A long tension spring helps a drone's servo to raise each landing leg. Its lower end needs an anchor on the leg.

Requirements, measured from the leg's axis:
- The leg is a laminate tube of 22 mm outside diameter and 1 mm wall. It is highly stressed on landing and must not be drilled or notched here.
- The spring hooks onto a shoulder screw with a 7 mm long M3 thread. The screw's seat lies 20.4 mm to the side of the axis and 5 mm outboard of it, and the screw points at the leg.
- The spring pulls nearly along the leg with up to 13 N, 23.4 mm to the side of the axis.
- The anchor's height on the leg must be adjustable, to set the spring's pull.
- 300 a year, used outdoors.

With no hole allowed and the height adjustable, the anchor has to grip by friction. It is a slit ring, bored 22.1 mm and closed by one M3 pinch screw in a lug on the inboard side. The 1 mm slit runs from the bore out through the lug.

The ring's wall is about 2.5 mm, thin enough to close evenly on the tube. The collar is 8 mm long. The spring's offset tips it with 13 N × 23.4 mm = 0.3 N m, which that length turns into edge forces of about 40 N. The laminate bears that easily.

An arm 8 mm wide reaches out to the screw's seat at 20.4 mm. Its thread runs right through to the bore, so the full 7 mm of screw engages.

The outline is one flat profile, milled and bored from 6061-T6, then slit, drilled and tapped from the side.

The model, in FreeCAD:

```python
"""Leg collar."""

import math
import FreeCAD as App
import Part
from FreeCAD import Vector

CLEAR = {2.5: 2.7, 3: 3.2, 4: 4.3}
WASHER = {3: (3.2, 7, 0.5), 4: (4.3, 9, 0.8)}  # ISO 7089 sizes, in nylon or steel
PLAY = 0.1  # on the diameter of a tube's socket or a pivot hole
SLIT, LEAD_IN = 1, 0.3
LEG_D = 22
SEAT_W = 27
RETRACT_T = 6
RETRACT_Y = SEAT_W / 2 + PLAY + WASHER[4][2]
RETRACT_OUT = RETRACT_Y + RETRACT_T
COLLAR_T = 8
COLLAR_PIN_X = 5
COLLAR_SCREW_X = -17.5
DOWN = Vector(0, 0, -1)


def drilled(part, at, way, d, depth):
    return part.cut(Part.makeCylinder(d / 2, depth, at, way))


def bored(part, at, way, d, depth):
    """A seat for a tube or a bearing, with its lead-in."""
    part = drilled(part, at, way, d, depth)
    return part.cut(Part.makeCone(d / 2 + LEAD_IN, d / 2, LEAD_IN, at, way))


def pinched(part, at, way, toward, width, length, across):
    """A slit from a bore outward, and the M3 hole across it: clear on the head's side, tapped beyond."""
    middle = at + way * (width / 2)
    slit = Part.makeBox(length, across, SLIT, Vector(-length / 2, -across / 2, -SLIT / 2))
    turn = App.Rotation(toward, way.cross(toward), way, "ZXY")
    part = part.cut(slit.transformed(App.Placement(middle, turn).toMatrix()))
    part = drilled(part, at, way, CLEAR[3], width / 2)
    return drilled(part, at, way, 3, width)


def radius_of(point):
    return math.hypot(point.x, point.y)


ring = Part.makeCylinder(LEG_D / 2 + 2.5, COLLAR_T, Vector(0, 0, COLLAR_T / 2), DOWN)
screw_arm = Part.makeBox(4 - COLLAR_SCREW_X, 10, COLLAR_T, Vector(COLLAR_SCREW_X - 4, -5, -COLLAR_T / 2))
pin_arm = Part.makeBox(8, RETRACT_OUT, COLLAR_T, Vector(COLLAR_PIN_X - 4, -RETRACT_OUT, -COLLAR_T / 2))
collar = ring.multiFuse([screw_arm, pin_arm]).removeSplitter()

# the upright edges where the arms meet the ring
corners = [
    e
    for e in collar.Edges
    if abs(e.CenterOfMass.z) < 0.01
    and radius_of(e.CenterOfMass) < LEG_D / 2 + 3
    and abs(e.CenterOfMass.y) > 1
]
collar = collar.makeFillet(3.2, corners)

collar = bored(collar, Vector(0, 0, COLLAR_T / 2), DOWN, LEG_D + PLAY, COLLAR_T)
collar = pinched(collar, Vector(COLLAR_SCREW_X, 5, 0), Vector(0, -1, 0), Vector(1, 0, 0), 10, 16, COLLAR_T)
collar = drilled(collar, Vector(COLLAR_PIN_X, -RETRACT_OUT, 0), Vector(0, 1, 0), 3, 13)

result = collar
Part.show(result)
```
